A 9 x 15 mm window in the wall of an optical module gives access to a laser's test pads, and this piece closes it after test. Taking the window's centre as datum, four M1.2 threads in the laser's carrier lie at the corners of a 13.3 x 17.3 mm rectangle, and their screws pass through this piece and the shell to clamp the carrier. Nothing may stand proud of the module's face, which slides through a cage; at least 1 mm of the 2 mm wall must remain beneath; and a 2.8 mm counterbore for another screw is centred 9.5 mm to one side. On the opposite side a key of the shell, 2.3 mm wide and level with the module's face, reaches to 6.7 mm from the datum. It must conduct, and 20,000 are used each year.

A flat plate does the job, blanked from 0.8 mm 5052-H32 aluminium and nickel-plated for contact. A recess only 0.8 mm deep has no room for tolerance: sheet and plating can add some 0.05 mm, and the plate then stands proud. The shell's designer is therefore asked for a recess 0.9 mm deep, which sinks the plate 0.1 mm below the module's face and leaves 1.1 mm of the shell's wall beneath it. The model below has only the plate, which stays 0.8 mm thick.

The plate is 15.3 x 21.7 mm, so it overlaps the window by more than 3 mm, or 2 mm at the notch. Its long edge stays 0.45 mm from the neighbouring counterbore.

The screws must be flush, so the four 1.3 mm holes are countersunk to 2.2 mm at 90 degrees. That leaves 0.35 mm of straight hole under each cone. The hole centres lie only 1.0 mm from the long edges, and a 1.1 mm radius countersink would break out there. Round ears of 1.45 mm radius restore a 0.35 mm rim. The plate's corners are rounded at 1 mm, and the long edge away from the counterbore has a notch of 1.1 x 2.6 mm, which clears the shell's key by 0.15 mm.

CAD program (OpenSCAD, mm):

```openscad
// Cover.

$fn = 96;
eps = 0.01;

SIDES = [-1, 1];
M12_CLEAR = 1.3;
COVER = [15.3, 21.7];
COVER_T = 0.8;
COVER_PITCH = [13.3, 17.3];
COVER_R = 1;
COVER_EAR = 1.45;
COVER_NOTCH = [1.1, 2.6];
COVER_NOTCH_R = 0.5;
COVER_SINK = 2.2;
COVER_HOLES = [for (i = SIDES, j = SIDES) [i * COVER_PITCH[0] / 2, j * COVER_PITCH[1] / 2]];

module rounded_rect(size, r) {
    offset(r = r)
        offset(delta = -r)
            square(size, center = true);
}

module ears() {
    for (p = COVER_HOLES)
        translate(p)
            circle(r = COVER_EAR);
}

module notch() {
    translate([-COVER[0] / 2, 0])
        rounded_rect([2 * COVER_NOTCH[0], COVER_NOTCH[1]], COVER_NOTCH_R);
}

// Through hole with a 90 degree countersink, its top at z = 0
module csk_hole() {
    translate([0, 0, -COVER_T - eps])
        cylinder(d = M12_CLEAR, h = COVER_T + 2 * eps);
    translate([0, 0, -COVER_SINK / 2])
        cylinder(r1 = 0, r2 = COVER_SINK / 2 + eps, h = COVER_SINK / 2 + eps);
}

module cover() {
    difference() {
        linear_extrude(COVER_T)
            difference() {
                union() {
                    rounded_rect(COVER, COVER_R);
                    ears();
                }
                notch();
            }
        for (p = COVER_HOLES)
            translate([p[0], p[1], COVER_T])
                csk_hole();
    }
}

cover();
```
